Two infrared emitters and a receiver sit in a row on a board behind a toy robot's chest, at 9.7 mm pitch with the receiver in the middle. They look out through three cup-shaped windows. We need one part between board and windows that holds the cups in place and stops emitter light from reaching the receiver inside the body.

Distances are forward from the board's face. The chest's flat seat is at 4.0 mm. Each cup has a flange 1 mm thick on that seat, 7.8 mm across at the emitters and 8.8 mm at the receiver. The emitter cups are hollow, 4.4 mm across inside, with the bottom at 5.9 mm. Each emitter needs 4.8 mm clear for the first 1.3 mm, and the receiver 7.4 mm throughout. The chest's pocket is 29 mm wide and 11.6 mm high, narrowing to 8.4 mm at its ends. Indoor use, 100,000 a year.

The part is a light barrier and a clamp, so it is moulded in black ABS as a block 3 mm thick that fills the gap between the board and the cups' flanges. The board's screws then clamp the cups without any fastening here.

Light would leak sideways through the clear flanges. Each emitter therefore shines through a tube, 4.3 mm outside, that runs on into its cup and ends 0.2 mm short of the bottom. Its bore starts 5.6 mm wide round the emitter and narrows to 2.4 mm, which keeps the beam forward.

Round the receiver's flange a ring 11.1 mm across rises the last millimetre to the chest's seat and closes that path too. The receiver's opening narrows to 7.4 mm, which leaves a ledge to press on its flange. All bores lie along one draw, so the mould needs no slides.

The model, in OpenSCAD:

```openscad
// Sensor mask. Black, from the board to the windows: each emitter shines through a tube that reaches into its cup, and a wall round the receiver's cup meets the chest.
// Drawn where it sits in the robot: the board's face is at y = -37.6, forward is -y and up is +z; the receiver's axis is at x = 0, z = 301.

$fn = 96;
eps = 0.01;

PIN_DRAFT = 0.6;  // degrees; on the outside of the receiver's ring

WINDOW_Z = 301;
WINDOW_PITCH = 9.7;
WINDOW_D = 6.8;
MIDDLE_WINDOW_D = 7.8;
WINDOW_SEAT = -41.6;
WINDOW_FACE = -45;
WINDOW_FLANGE = 1;  // the flange on the diameter
WINDOW_FLANGE_T = 1;
WINDOW_WALL = 1.15;
BAFFLE_D = 11.1;  // the sensor mask's wall round the receiver
SENSOR_Y = -37.6;

flange = WINDOW_SEAT + WINDOW_FLANGE_T;
tip = WINDOW_FACE + 1.7;
tube = WINDOW_D - 2 * WINDOW_WALL - 0.2;
seat_d = MIDDLE_WINDOW_D + WINDOW_FLANGE + 0.35;  // clears the stub of the cup's gate

function slope(angle) = tan(angle);

// A body of revolution about a line along y, at x and the windows' height. The profile lists [diameter, y] from end to end.
module turned(x, profile) {
    translate([x, 0, WINDOW_Z])
        rotate([90, 0, 0])
            rotate_extrude()
                polygon([
                    [0, -profile[0][1]],
                    for (p = profile) [p[0] / 2, -p[1]],
                    [0, -profile[len(profile) - 1][1]]
                ]);
}

// A long pad with rounded corners and slanted shoulders; it widens from its tip towards its root.
module window_pad(tip, root, draft = 1) {
    half = WINDOW_PITCH + WINDOW_D / 2 + 1.2;
    high = BAFFLE_D / 2 + 0.05;
    shoulder = atan(1.6 / (half - 3));
    depth = root - tip;

    // the centre and radius of each corner in one quarter
    corners = [
        [3 - 4 * tan(shoulder / 2), high - 4, 4],
        [half - 3.5, high - 1.6 - 3.5 * tan((90 - shoulder) / 2), 3.5]
    ];

    translate([0, root, WINDOW_Z])
        rotate([90, 0, 0])
            hull()
                for (c = corners, sx = [1, -1], sy = [1, -1])
                    translate([sx * c[0], sy * c[1], 0])
                        cylinder(h = depth, r1 = c[2] + depth * slope(draft), r2 = c[2]);
}

difference() {
    union() {
        window_pad(flange, SENSOR_Y);

        // the wall round the receiver
        ring_root = BAFFLE_D + 2 * (flange - WINDOW_SEAT) * slope(PIN_DRAFT);
        turned(0, [
            [BAFFLE_D, WINDOW_SEAT],
            [ring_root, flange],
            [ring_root, flange + eps]
        ]);

        // the emitters' tubes
        for (s = [1, -1])
            turned(s * WINDOW_PITCH, [
                [tube + 0.1, flange + eps],
                [tube + 0.1, flange],
                [tube, tip]
            ]);
    }

    // the emitters' bores
    for (s = [1, -1])
        turned(s * WINDOW_PITCH, [
            [5.6, SENSOR_Y + eps],
            [5.6, SENSOR_Y],
            [4.8, SENSOR_Y - 1.3],
            [2.5, flange + 0.6],
            [2.4, tip],
            [2.4, tip - eps]
        ]);

    // the receiver's opening and the seat of its cup
    turned(0, [
        [seat_d, SENSOR_Y + eps],
        [seat_d, SENSOR_Y],
        [MIDDLE_WINDOW_D - 0.4, flange],
        [seat_d, flange],
        [seat_d + 0.05, WINDOW_SEAT],
        [seat_d + 0.05, WINDOW_SEAT - eps]
    ]);
}
```
